This pan closes a drone's nose from below and carries its forward sensors. The datum is the middle of the front cross member, at the height of the joint with the upper cover; x forward, y sideways.

- An instrument tray lies above it, underside 49 mm below the joint. M5 threads can be reached through the tray from below at x 89, y ±114 and x 171, y ±66.
- The upper cover's inner face is at x 269 at the tip.
- A radar with camera, 0.24 kg, hangs outside underneath. It has two M4 threads 36 mm apart across the aircraft, with its plug between them, and looks forward and down.
- A compass, 20 × 30 × 8 mm, must lie as far as possible from the power leads, which reach x 100.
- The arms' roots take up the sides back of x 100, down to 50 mm below the joint.
- Sun, spray and thrown mud.
- 2,000 a year.

It is a weathered outer shell with a light load, so I mould it in ASA with a 2.5 mm wall. The floor lies 78 mm below the joint, and the walls slope inward as they go down, so the pan leaves the mould freely.

The tray is well above the floor. At each fixing point a well rises from below until its top touches the tray. The screws stay short and clamp solid plastic against metal instead of pulling the floor upward.

The radar is screwed on from inside through two 4.5 mm holes, with a 12 mm hole between them for its lead. For the compass I raise a small shelf right in the tip, centred at x 239. That puts it about 140 mm from the nearest power lead. Behind, the side walls are cut down to 51 mm below the joint to clear the arms.

Spray gets in at the arms and through the 2.5 mm gap to the upper cover at the tip, and the aircraft stands 11° nose up, so water runs to the rear wall. Without a drain it would gather there 18 mm deep, about 0.3 L, before it reached the radar's lead hole. Two 8 mm holes through the floor at x 82, y ±60, just ahead of that wall, let it out; less than 1 mm stays behind.

The part in CadQuery (millimetres):

```python
"""Chin cover. The origin is the middle of the aircraft's frame and the nose points to -x: the front cross member lies at x = -303,
and the joint with the upper cover at z = 16."""

import math
import cadquery as cq

SIDES = (-1, 1)


def sin(degrees):
    return math.sin(math.radians(degrees))


def cos(degrees):
    return math.cos(math.radians(degrees))


def tan(degrees):
    return math.tan(math.radians(degrees))


BOX_H = 60
BOX_TOP = BOX_H / 2
COVER_WALL, COVER_EDGE, NOSE_SEAM = 2.5, 5, 16
CHIN = [((-570, 0, NOSE_SEAM), 180, -35), ((-498, 183, NOSE_SEAM), 150, -18), ((-410, 203, NOSE_SEAM), 103, -14), ((0, 0, -62), 0, -90),
        ((-372, 0, 0), 0, -3), ((0, 0, 50), 0, 90)]
CHIN_NICHE, PAN_FLOOR = (40, 84, 6, -548), CHIN[3][0][2]
RADAR_X, RADAR_SCREWS, RADAR_HOLE = -476, [(0, -18), (0, 18)], 12
CHIN_DRAINS, DRAIN_HOLE = [(-385, -60), (-385, 60)], 8  # by the rear wall, where water gathers as the aircraft stands nose up
COVER_POSTS = [(-392, -114), (-392, 114), (-474, -66), (-474, 66)]
TRAY_SHEET = 3
TRAY_Z = -BOX_TOP - TRAY_SHEET


def pegs(points, d, z0, z1):
    """Rounds of diameter d from z0 up to z1."""
    return cq.Workplane("XY", origin=(0, 0, z0)).pushPoints(points).circle(d / 2).extrude(z1 - z0)


def faceted(faces, edge, inset):
    """A convex body under the faces and their mirror images, with rounded edges; inset moves every face inward."""
    body = cq.Workplane("XY").box(1400, 700, 2000)
    for (x, y, z), heading, lift in faces:
        for side in SIDES if heading % 180 else (1,):
            way = (cos(heading) * cos(lift), side * sin(heading) * cos(lift), sin(lift))
            outside = (
                cq.Workplane(cq.Plane(origin=(x, side * y, z), normal=way))
                .workplane(offset=-inset)
                .box(4000, 4000, 4000, centered=(True, True, False))
            )
            body = body.cut(outside)
    return body.edges().fillet(edge - inset)


def pan_body(inset):
    """The chin with its niche; the screws go up into wells."""
    body = faceted(CHIN, COVER_EDGE, inset)

    top = TRAY_Z - COVER_WALL + inset
    depth, radius = top + 110, 6 + inset
    for x, y in COVER_POSTS:
        body = body.cut(
            cq.Workplane(obj=cq.Solid.makeCone(radius, radius + depth * tan(2), depth, cq.Vector(x, y, top), cq.Vector(0, 0, -1)))
        )

    length, width, radius, x = CHIN_NICHE
    height = 70 + inset
    spread = inset + height * tan(3)
    mouth = cq.Sketch().rect(length + 2 * spread, width + 2 * spread).vertices().fillet(radius + spread)
    roof = cq.Sketch().rect(length + 2 * inset, width + 2 * inset).vertices().fillet(radius + inset)
    niche = (
        cq.Workplane("XY", origin=(x, 0, -70))
        .placeSketch(mouth, roof.moved(cq.Location(cq.Vector(0, 0, height))))
        .loft(ruled=True)
    )
    return body.cut(niche)


def pan_notch():
    """Room for the tray, the arm's root and its lever."""
    notch = (
        cq.Workplane("XZ")
        .polyline([(-418, 70), (-406, TRAY_Z - 2), (-300, TRAY_Z - 2), (-300, 70)])
        .close()
        .extrude(260, both=True)
    )
    return notch.cut(pegs(COVER_POSTS, 20, TRAY_Z - 3, TRAY_Z + 1))


above_seam = cq.Workplane("XY", origin=(0, 0, NOSE_SEAM)).box(2000, 1000, 200, centered=(True, True, False))
floor = (PAN_FLOOR - 1, PAN_FLOOR + COVER_WALL + 1)

result = (
    pan_body(0)
    .cut(pan_body(COVER_WALL))
    .cut(above_seam)
    .cut(pan_notch())
    .cut(pegs(COVER_POSTS, 5.5, TRAY_Z - 4, TRAY_Z + 1))
    .cut(pegs([(RADAR_X, 0)], RADAR_HOLE, *floor))
    .cut(pegs([(RADAR_X + x, y) for x, y in RADAR_SCREWS], 4.5, *floor))
    .cut(pegs(CHIN_DRAINS, DRAIN_HOLE, *floor))
)
```
